The upright heel plate of a fork frame, 19 thick, is pushed by a lift cylinder through two ears at its middle. The cylinder's 31 kN acts 105 ahead of the plate's front face, so the ears press their upper ends into the plate with an estimated 23 kN. Two uprights, 213.5 out from the centreline and 38.1 thick, hold the plate. Stiffen it between them, at the level where ears and uprights end.

That level is the datum. With the frame lowered, a fixed cover edge is 153 above the datum. The frame rises by 118, and 25 must then remain for a finger. Link plates swing beside the uprights: the outer ones begin 236.5 from the centreline, the inner ones reach the datum's height 60 ahead of the plate. 300 a year.

The plate is bent between the uprights, so it needs depth to the front. I lay a flat rib on the tops of ears and uprights and weld it to them and to the plate.

Its thickness is limited from above: 153 - 118 - 25 = 10. Plate of 9.53 fits. It reaches 47 ahead, which keeps 13 from the place where the inner link plates come up to its level. With a 120 mm strip of the heel plate it raises the second moment of area from about 69,000 to 560,000 mm⁴, eight times as stiff.

The rib is 467 long. It covers both uprights' full thickness and ends 3 short of the outer link plates. The front corners are rounded by 6. I cut it by laser from S355, to match the frame it is welded to.

The part in FreeCAD (millimetres):

```python
"""Heel rib. z = 0 is its underside, on the datum; y = 0 is the heel plate's rear face, and the front is toward -y."""

import FreeCAD as App
import Part
from FreeCAD import Vector

T10 = 9.53
T19 = 19.05
FORK_W = 173
OVER_FORKS = 600
FORK_X = (OVER_FORKS - FORK_W) / 2
HEEL = T19
RIB_FRONT = -66

rib = Part.makeBox(2 * (FORK_X + 20), -HEEL - RIB_FRONT, T10, Vector(-(FORK_X + 20), RIB_FRONT, 0))

# the upright edges at the front
front_corners = [
    e for e in rib.Edges
    if abs(e.CenterOfMass.y - RIB_FRONT) < 0.01 and abs(e.CenterOfMass.z - T10 / 2) < 0.01
]
rib = rib.makeFillet(6, front_corners)

result = rib
Part.show(result)
```
